Design the repeating sheet of a tiny motor's stator core. The finished stack is 2.8 mm high. It sits still inside a ring of twelve magnets whose faces lie on an 11.3 mm diameter, spinning at up to 45,000 rpm, so the iron sees 4.5 kHz.

The stack is glued over a 4.96 mm column, which has a keyway 0.86 mm wide with its floor 2.32 mm from the axis, in line with one coil. Nine coils sit 40 degrees apart. Each is 1.2 mm wide inside, and its wire lies between 3.3 and 4.96 mm from the axis. A needle lays the 0.33 mm wire from outside. Between wire and steel goes 0.05 mm of insulation.

The sheets must hold together before they are insulated. We need 26 million a year; a separate end sheet closes each stack.

At 4.5 kHz eddy loss rules, and it grows with thickness squared, so I take 0.2 mm electrical steel strip, grade NO20, listed here under the nearest grade, M270-35A. Fourteen sheets, with the end one, make 2.8 mm. A progressive die is the only sensible process for 26 million.

The outside is 11.0 mm, leaving a 0.15 mm air gap. Teeth are 1.0 mm wide, so with insulation on both sides they fit the 1.2 mm coil. The tooth tips start 5.05 mm from the axis, which leaves room for the insulation beside the last turn. Slot mouths of 0.8 mm let the needle in.

The bore is 5.0 mm, for a glue line of 0.02 mm. A key 0.8 mm wide and 0.15 mm tall clocks the teeth.

Three pegs, half-sheared 0.1 mm down, press into pits in the sheet below with 0.02 mm of interference. They sit on three teeth 120 degrees apart, so no welding or riveting is needed.

The part in CadQuery (millimetres):

```python
"""Lamination."""

import math
import cadquery as cq

TEETH = 9
TOOTH_ANGLE = 360 / TEETH
CORE_D = 11.0
CORE_BORE = 5.0
TOOTH_ROOT = 3.2  # from the axis
SHOE_ROOT = 5.05  # from the axis, leaving room for the epoxy coat beside the outermost turn
SLOT_MOUTH = 0.8
TOOTH_W = 1.0
SLOT_R = 0.1
KEY_W = 0.8  # a tab in the bore clocks the stack on the winder and on the base
KEY_H = 0.15
LAMINATION_T = 0.2
INTERLOCKS = 3  # half-sheared pegs, which the die presses into the pits of the sheet below
INTERLOCK_PCD = 8.2
INTERLOCK_D = 0.4
INTERLOCK_H = 0.1
INTERLOCK_TIGHT = 0.02


def turned(x, y, angle):
    """A point turned about the motor's axis."""
    a = math.radians(angle)
    return (x * math.cos(a) - y * math.sin(a), x * math.sin(a) + y * math.cos(a))


def slot_corners():
    """The slot between two teeth, centred on +x and open past the core's rim."""
    half = math.radians(TOOTH_ANGLE / 2)
    shoe_half = (SHOE_ROOT * math.sin(half) - SLOT_MOUTH / 2) / math.cos(half)
    flank = [turned(x, y, -TOOTH_ANGLE / 2) for x, y in ((TOOTH_ROOT, TOOTH_W / 2), (SHOE_ROOT, TOOTH_W / 2), (SHOE_ROOT, shoe_half))]
    side = flank + [(CORE_D / 2 + LAMINATION_T, -SLOT_MOUTH / 2)]
    return side + [(x, -y) for x, y in reversed(side)]


def core():
    """A flat lamination, with its key on +x."""
    slot = cq.Workplane("XY").polyline(slot_corners()).close().extrude(LAMINATION_T).edges("|Z").fillet(SLOT_R)
    key = (
        cq.Workplane("XY")
        .center(CORE_BORE / 2, 0)
        .rect(2 * KEY_H, KEY_W)
        .extrude(LAMINATION_T)
        .edges("|Z")
        .fillet(KEY_H / 2)
    )
    body = cq.Workplane("XY").circle(CORE_D / 2).circle(CORE_BORE / 2).extrude(LAMINATION_T)
    for i in range(TEETH):
        body = body.cut(slot.rotate((0, 0, 0), (0, 0, 1), (i + 0.5) * TOOTH_ANGLE))
    return body.union(key)


pegs = (
    cq.Workplane("XY")
    .polarArray(INTERLOCK_PCD / 2, 0, 360, INTERLOCKS)
    .circle((INTERLOCK_D + INTERLOCK_TIGHT) / 2)
    .extrude(-INTERLOCK_H)
)

lamination = (
    core()
    .union(pegs)
    .faces(">Z")
    .workplane(origin=(0, 0, LAMINATION_T))
    .polarArray(INTERLOCK_PCD / 2, 0, 360, INTERLOCKS)
    .hole(INTERLOCK_D, INTERLOCK_H)
)

result = lamination
```
